Five cross-members support the formed plastic roof of a sweeper, so 750 are needed a year. They rest on two lengthwise rails, 38.1 mm wide, centred 509 mm left and right of the middle. From the rails' top, the roof's inner face is 49.5 mm up, and it curves down at the sides with a 46.5 mm radius. The roof slides up to 2.3 mm on the steel with heat and frost, and is bedded on 4 mm of elastic adhesive. At one rib a sensor mast is clamped through the roof by two M8 screws, 40 mm each side of the middle. Assume someone presses on the roof with 500 N.

A plate on edge gives depth where the load is, and its top can be cut to the roof's curve. I laser-cut it from S235, 38 mm deep, with two feet that stand on the rails.

The top edge stays 4 mm below the roof for the adhesive, and its ends follow the curve with a 42.5 mm radius. In the middle a pad 110 mm long rises those 4 mm and touches the roof, so the mast's screws clamp against steel and not against soft adhesive.

Those screws set the thickness. They are tapped into the plate's edge, and 12.7 mm leaves 2.3 mm of steel beside each M8 thread; 9.5 mm plate would leave under 1 mm. With 500 N in the middle, the section through a hole carries 117 N m at about 85 MPa. All five ribs have the holes, so there is one piece to stock.

The part in build123d (millimetres):

```python
"""Roof rib. x runs across from the middle, z up from the road; the rails' top is at z = 1327.05."""

from build123d import *

X, Y, Z = Vector(1, 0, 0), Vector(0, 1, 0), Vector(0, 0, 1)
PLATE_13 = 12.7
SHELL = 3.5  # wall of the vacuum-formed covers
BOND = 4  # elastic adhesive under the roof, which slides up to 2.3 mm on the steel in sun and frost
TUBE = 38.1
HALF = 530
ROOF_Z = 1380
CORNER_R = 50
TOP_RAIL_Z = 1308


def outline(points):
    """A polygon of (u, v) or (u, v, corner radius)."""
    with BuildSketch() as sketch:
        Polygon(*[p[:2] for p in points], align=None)
        for u, v, radius in (p for p in points if len(p) > 2 and p[2] > 0):
            fillet(sketch.vertices().sort_by_distance((u, v, 0))[0], radius)
    return sketch.sketch


def slab(sketch, way, start, end, mode=Mode.ADD):
    """Extrudes a sketch along an axis. Its u and v are y, z along X; x, z along Y; x, y along Z."""
    plane = Plane.YZ if way == X else Plane.XZ if way == Y else Plane.XY
    extrude(Pos(way * start) * (plane * sketch), amount=end - start, dir=way, mode=mode)


def plate(sketch, way, thickness, mode=Mode.ADD):
    slab(sketch, way, -thickness / 2, thickness / 2, mode)


def rod(d, spots, way, length, mode=Mode.ADD):
    with Locations(*[Plane(spot, z_dir=way) for spot in spots]):
        Cylinder(d / 2, length, align=(Align.CENTER, Align.CENTER, Align.MIN), mode=mode)


def bore(d, spots, way, depth):
    rod(d, spots, way, depth, Mode.SUBTRACT)


def through(d, spots, way, reach=200):
    """Holes at (u, v), as for slab, through all that lies within reach of the middle plane."""
    bore(d, [Vector((0, u, v) if way == X else (u, 0, v) if way == Y else (u, v, 0)) - way * reach for u, v in spots], way, 2 * reach)


PEDESTAL_SCREWS = [(-40, 0), (40, 0)]
RIB_TOP_Z = ROOF_Z - SHELL - BOND
RIB_LOW_Z, RIB_PAD = RIB_TOP_Z - 38, 55

edge, foot = HALF - SHELL - 6, TOP_RAIL_Z + TUBE / 2
side = [(edge - 60, RIB_LOW_Z, 10), (edge - 40, foot), (edge, foot), (edge, RIB_TOP_Z, CORNER_R - SHELL - BOND), (RIB_PAD, RIB_TOP_Z), (RIB_PAD, RIB_TOP_Z + BOND)]
with BuildPart() as piece:
    plate(outline(side + [(-u, *rest) for u, *rest in side[::-1]]), Y, PLATE_13)
    through(8, PEDESTAL_SCREWS, Z, 2 * ROOF_Z)

result = piece.part
```
